An electrical cabinet of up to 6 kg hangs on two 6 mm wall screws, 146 mm apart, with heads up to 12 mm across. Design the piece that joins the cabinet to one screw; each cabinet takes two, so we need 6,000 a year.

The body is 320 mm high and 140 mm deep. Its back is flat 0.91 mm steel sheet, free for fixing up to the top edge, and is painted after everything has been joined to it. There are 82 mm of free wall above the body. One person hangs the cabinet, so the screws are already in the wall and must be in view above the body while it is lowered onto them. If one screw works loose, the other carries everything: 6 × 9.81 = 59 N. The cabinet hangs indoors.

One person has to drop the cabinet over screws that are already in place, so this is a flat plate with a keyhole, standing 38.5 mm above the body. The 12.5 mm hole passes the screw head, and the 7 mm slot above it settles on the shank.

It is stamped from 1.52 mm DC01. The shape has no bends, and 6,000 a year can carry a blanking tool. The lower 42 × 22 mm lies on the cabinet's back for spot welding, and the lug is painted with the body.

The sides taper to 18 mm at the top, which keeps at least 8.5 mm of metal round the keyhole. The corners are rounded to 1.5 mm.

With the weight at mid-depth, about 71 mm off the wall, the top pulls outward with 59 × 71 / 347 = 12 N. The screw sits 27 mm above the body, so bending there is 12 × 27 / (42 × 1.52² / 6) = 20 MPa, which is low for this steel.

The model, in CadQuery:

```python
"""Lug."""

import cadquery as cq

HEAVY = 1.52
LUG_CORNER = 1.5
LUG = [(-21, -22), (21, -22), (21, 0), (9, 38.5), (-9, 38.5), (-21, 0)]
KEYHOLE_D, KEYHOLE_Z, KEYSLOT_D, KEYSLOT_Z = 12.5, 17.5, 7, 26.5  # for 6 mm wall screws


def blank(points, corner, t):
    return cq.Workplane("XY").polyline(points).close().extrude(t).edges("|Z").fillet(corner)


result = (
    blank(LUG, LUG_CORNER, HEAVY)
    .moveTo(0, KEYHOLE_Z)
    .circle(KEYHOLE_D / 2)
    .cutBlind(HEAVY)
    .moveTo(0, (KEYHOLE_Z + KEYSLOT_Z) / 2)
    .slot2D(KEYSLOT_Z - KEYHOLE_Z + KEYSLOT_D, KEYSLOT_D, 90)
    .cutBlind(HEAVY)
)
```
